This block joins a vacuum gripper's ejector cartridge, air inlet and cup stem to a robot's frame; 3,000 a year. From the exhaust face, the cartridge has an M7 x 0.5 thread to 3 mm, a 1.2 mm O-ring on a 4.15 mm groove at 6.5 mm between 5.7 mm lands, a 5 mm flange to 22.6 mm, and a 4 mm spigot to 27.6 mm with a 1 mm O-ring on a 2.6 mm groove at 24.4 mm; an M5 air fitting (3.5 mm stud, seat 6.4 to 7.4 mm, 1.5 N m) follows. Square to it come a G1/8 stem stud entering 5 mm, with 18 N along and 8.5 N across at 68 mm, two M5 vacuum plugs, and, opposite the stem, the frame: four M3 on a 12.5 mm circle, a 5 mm pin and, midway between screws, a 2 mm dowel 6 mm off centre.

The fitting's seat sets the material. 1.5 N m on M5 is about 1,500 N on 10.8 mm², or 139 MPa, which 6061-T6 carries and a plastic would not. I saw the blank from an extruded section, so the scallops and the flats for the plugs need no milling; bosses, arms and holes are then machined.

The 9 mm thick arms leave 1.55 mm beside the 5.9 mm cartridge bore and 1 mm beside the M7 thread. That bore squeezes the larger O-ring 27 %, and a 4.2 mm seat squeezes the smaller one 20 %. The seat runs on as the core of the M5 inlet.

The frame boss ends 7.5 mm above the axis. Its M3 holes have 4.5 mm of full thread and pass beside the bore, 0.46 mm from it at the closest. The stem boss ends 12 mm below, which gives 5.3 mm of full G1/8 thread. A 4 mm port joins it to the bore.

The part in CadQuery (millimetres):

```python
"""Head. The origin is on the ejector axis, halfway along the head: exhaust face at x = -16.5, air inlet at x = 16.5.
y: vacuum plugs, z: frame (up) and stem (down)."""

import math
import cadquery as cq

G18_D, G18_PITCH, G18_DRILL = 9.728, 0.907, 8.8  # G1/8, ISO 228
M7_D, M7_PITCH, M7_DRILL = 7, 0.5, 6.5  # M7 x 0.5
M5_D = 5
M5_PITCH = 0.8
M3_D, M3_PITCH, M3_DRILL = 3, 0.5, 2.5
DRILL_POINT = 118
LEAD_IN = 0.15  # countersink of a tapped mouth, beyond the major radius
TAP_LEAD, TAP_ROOM = 2, 1.5  # pitches: a bottoming tap's taper beyond the full thread, and drilled hole beyond its tip
HEAD_L, HEAD_W = 33, 15
ARM_W, ARM_T, ARM_CORNER = 12, 9, 1
SCALLOP_END, SCALLOP_R, CREST_R = 11.3, 5, 1.5  # the hollow that leads to each arm, and its blend into the wide middle
CREST_ANGLE = math.acos((ARM_W / 2 + SCALLOP_R + CREST_R - HEAD_W / 2) / (SCALLOP_R + CREST_R))
CREST_X = SCALLOP_END - (SCALLOP_R + CREST_R) * math.sin(CREST_ANGLE)
ARM_EDGE, ARM_EDGE_FROM = 0.3, 6.5
BOSS_D, BOSS_FILLET, BOSS_EDGE = 17, 1, 0.3
TOP_BOSS, LOWER_BOSS = 7.5, 12  # their faces, from the ejector axis
CAP_THREAD_DEPTH = 3.5
BORE_D, BORE_DEPTH = 5.9, 23
SEAT_D, SEAT_LEAD = 4.2, 0.3  # H9; it runs on as the core of the M5 inlet
INLET_DEPTH = 4
STEM_THREAD_DEPTH = 5.3  # G1/8 for a short stud: the cartridge's bore lies right above it
VACUUM_PORT_D = 4
MOUNT_PCD, MOUNT_THREAD_DEPTH = 12.5, 4.5  # 4 x M3 for the tool frame
PILOT_D, DOWEL_D, DOWEL_X, PILOT_DEPTH, PILOT_LEAD = 5, 2, 6, 3, 0.3  # H7: a pin centres the head on the frame, and a dowel clocks it


def point_depth(d):
    """Length of a drill's cone."""
    return d / 2 / math.tan(math.radians(DRILL_POINT / 2))


def tap_depth(full, pitch):
    """How deep the tap's tip goes for that depth of full thread."""
    return full + TAP_LEAD * pitch


def core_depth(full, pitch):
    """How deep the hole under it is drilled."""
    return tap_depth(full, pitch) + TAP_ROOM * pitch


# Where the blend runs into the scallop
crest_end = (CREST_X + CREST_R * math.sin(CREST_ANGLE), HEAD_W / 2 - CREST_R + CREST_R * math.cos(CREST_ANGLE))

# The extruded section: a wide middle, and a scallop down to each arm
head = (
    cq.Workplane("XY")
    .moveTo(0, 0)
    .lineTo(0, HEAD_W / 2)
    .lineTo(CREST_X, HEAD_W / 2)
    .radiusArc(crest_end, CREST_R)
    .radiusArc((SCALLOP_END, ARM_W / 2), -SCALLOP_R)
    .lineTo(HEAD_L / 2 - ARM_CORNER, ARM_W / 2)
    .radiusArc((HEAD_L / 2, ARM_W / 2 - ARM_CORNER), ARM_CORNER)
    .lineTo(HEAD_L / 2, 0)
    .close()
    .extrude(ARM_T / 2, both=True)
    .mirror("YZ", union=True)
    .mirror("XZ", union=True)
    .faces("|Z")
    .edges()
    .chamfer(ARM_EDGE)
    .union(cq.Workplane("XY").box(2 * ARM_EDGE_FROM, HEAD_W, ARM_T))
)

root = BOSS_D + 2 * BOSS_FILLET + 0.2
bosses = (
    cq.Workplane("XZ")
    .moveTo(0, TOP_BOSS)
    .lineTo(BOSS_D / 2 - BOSS_EDGE, TOP_BOSS)
    .lineTo(BOSS_D / 2, TOP_BOSS - BOSS_EDGE)
    .lineTo(BOSS_D / 2, ARM_T / 2 + BOSS_FILLET)
    .radiusArc((BOSS_D / 2 + BOSS_FILLET, ARM_T / 2), -BOSS_FILLET)
    .lineTo(root / 2, ARM_T / 2)
    .lineTo(root / 2, -ARM_T / 2)
    .lineTo(BOSS_D / 2 + BOSS_FILLET, -ARM_T / 2)
    .radiusArc((BOSS_D / 2, -ARM_T / 2 - BOSS_FILLET), -BOSS_FILLET)
    .lineTo(BOSS_D / 2, BOSS_EDGE - LOWER_BOSS)
    .lineTo(BOSS_D / 2 - BOSS_EDGE, -LOWER_BOSS)
    .lineTo(0, -LOWER_BOSS)
    .close()
    .revolve(360, (0, 0), (0, 1))
)

# the section leaves two flats on each boss
flats = (
    cq.Workplane("XY", origin=(0, 0, (TOP_BOSS - LOWER_BOSS) / 2))
    .box(2 * HEAD_L, HEAD_W, TOP_BOSS + LOWER_BOSS)
    .edges("|X")
    .chamfer(BOSS_EDGE)
)
head = head.union(bosses).intersect(flats)

cap_core, ring_lead = core_depth(CAP_THREAD_DEPTH, M7_PITCH), (M7_DRILL - BORE_D) / 2
bore = (
    cq.Workplane("XY", origin=(-HEAD_L / 2, 0, 0))
    .polyline([
        (0, 0),
        (0, M7_DRILL / 2),
        (cap_core, M7_DRILL / 2),
        (cap_core + ring_lead, BORE_D / 2),
        (BORE_DEPTH, BORE_D / 2),
        (BORE_DEPTH, SEAT_D / 2 + SEAT_LEAD),
        (BORE_DEPTH + SEAT_LEAD, SEAT_D / 2),
        (HEAD_L, SEAT_D / 2),
        (HEAD_L, 0),
    ])
    .close()
    .revolve(360, (0, 0), (1, 0))
)
head = head.cut(bore)

# Exhaust cap, air inlet and vacuum plugs
exhaust = cq.Workplane("ZY", origin=(-HEAD_L / 2, 0, 0))
inlet = cq.Workplane("YZ", origin=(HEAD_L / 2, 0, 0))
head = (
    head.copyWorkplane(exhaust)
    .cskHole(M7_D, M7_D + 2 * LEAD_IN, 90, tap_depth(CAP_THREAD_DEPTH, M7_PITCH))
    .copyWorkplane(inlet)
    .cskHole(M5_D, M5_D + 2 * LEAD_IN, 90, tap_depth(INLET_DEPTH, M5_PITCH))
    .copyWorkplane(cq.Workplane("ZX", origin=(0, HEAD_W / 2, 0)))
    .cskHole(M5_D, M5_D + 2 * LEAD_IN, 90, HEAD_W / 2)
    .copyWorkplane(cq.Workplane("XZ", origin=(0, -HEAD_W / 2, 0)))
    .cskHole(M5_D, M5_D + 2 * LEAD_IN, 90, HEAD_W / 2)
)

# Stem thread, and the vacuum port above it
stem = cq.Workplane("YX", origin=(0, 0, -LOWER_BOSS))
head = (
    head.copyWorkplane(stem)
    .cskHole(G18_D, G18_D + 2 * LEAD_IN, 90, tap_depth(STEM_THREAD_DEPTH, G18_PITCH))
    .copyWorkplane(stem)
    .hole(G18_DRILL, core_depth(STEM_THREAD_DEPTH, G18_PITCH))
    .copyWorkplane(stem)
    .hole(VACUUM_PORT_D, LOWER_BOSS)
)

# Frame mount: tapped holes, pilot and dowel
mount = cq.Workplane("XY", origin=(0, 0, TOP_BOSS))
mount_core = core_depth(MOUNT_THREAD_DEPTH, M3_PITCH)
drill = (
    cq.Workplane("XZ")
    .polyline([(0, 0), (M3_DRILL / 2, 0), (M3_DRILL / 2, -mount_core), (0, -mount_core - point_depth(M3_DRILL))])
    .close()
    .revolve(360, (0, 0), (0, 1))
    .val()
)
mount_cores = mount.polarArray(MOUNT_PCD / 2, 45, 360, 4).eachpoint(lambda loc: drill.moved(loc), True)
head = (
    head.cut(mount_cores)
    .copyWorkplane(mount)
    .polarArray(MOUNT_PCD / 2, 45, 360, 4)
    .cskHole(M3_D, M3_D + 2 * LEAD_IN, 90, tap_depth(MOUNT_THREAD_DEPTH, M3_PITCH))
    .copyWorkplane(mount)
    .cskHole(PILOT_D, PILOT_D + 2 * PILOT_LEAD, 90, PILOT_DEPTH)
    .copyWorkplane(mount)
    .pushPoints([(DOWEL_X, 0)])
    .cskHole(DOWEL_D, DOWEL_D + 2 * PILOT_LEAD, 90, PILOT_DEPTH)
)

result = head
```
